We need 300 links a year that join a servo crank to the tail of a small robot arm's forearm, with 77 mm between the pivots. The crank turns 0.3 mm from the link's outer face and has a plain 3.2 mm hole for an M3 pivot screw, whose head is on the crank's side. At the other end an M3 screw passes the link and is held in the tail, across a sleeve. On the inner side, screw heads on the upper arm pass at least 3.9 mm from the link's outer face. The shoulder's centre screw stands higher, 3.1 mm from the plane of that face, and the link must stay beside it: its head is 4 mm across, and the crank's pivot comes within 7.1 mm of its axis. The link pushes and pulls, with 30 N at most, indoors.

Laser-cut acrylic, 3 mm thick, suits a plain two-pivot link and leaves at least 0.9 mm to the screw heads that pass on the inner side. The link's end at the crank, 4.3 mm in radius, stays 7.1 − 4.3 − 2 = 0.8 mm beside the head of the shoulder's centre screw, so that end must not be widened.

The crank's hole is plain, so the thread for that pivot must be in the link: the hole there is tapped M3. At the tail the screw is held elsewhere, and the link turns on it in a 3.2 mm hole.

Pushing is the harder case, as the link could bow sideways. At 8.6 mm wide its second moment across the sheet is 8.6 × 3³ / 12 = 19 mm⁴. With a modulus of 3 GPa, it buckles at π² × 3000 × 19 / 77² = 95 N, three times the load. In tension, 30 N over the 5.4 by 3 mm left beside a hole is under 2 MPa.

The tail end is widened to a radius of 5 mm. One more 3.2 mm hole lies 16 mm from the crank pivot.

The part in CadQuery (millimetres):

```python
"""Push link."""

import cadquery as cq

T = 3  # thickness of the sheet
M3 = 3
CLEAR_D = 3.2  # an M3 screw passes or turns
PUSH_LINK = 77
PUSH_LINK_W, PUSH_LINK_HOLE = 8.6, 16
TAIL_R = 5

tail = cq.Workplane("XY").center(PUSH_LINK, 0).circle(TAIL_R).extrude(T)

link = (
    cq.Workplane("XY")
    .center(PUSH_LINK / 2, 0)
    .slot2D(PUSH_LINK + PUSH_LINK_W, PUSH_LINK_W)
    .extrude(T)
    .union(tail)
    .faces(">Z")
    .workplane(origin=(0, 0, T))
    .hole(M3)
    .faces(">Z")
    .workplane(origin=(0, 0, T))
    .pushPoints([(PUSH_LINK_HOLE, 0), (PUSH_LINK, 0)])
    .hole(CLEAR_D)
)

result = link
```
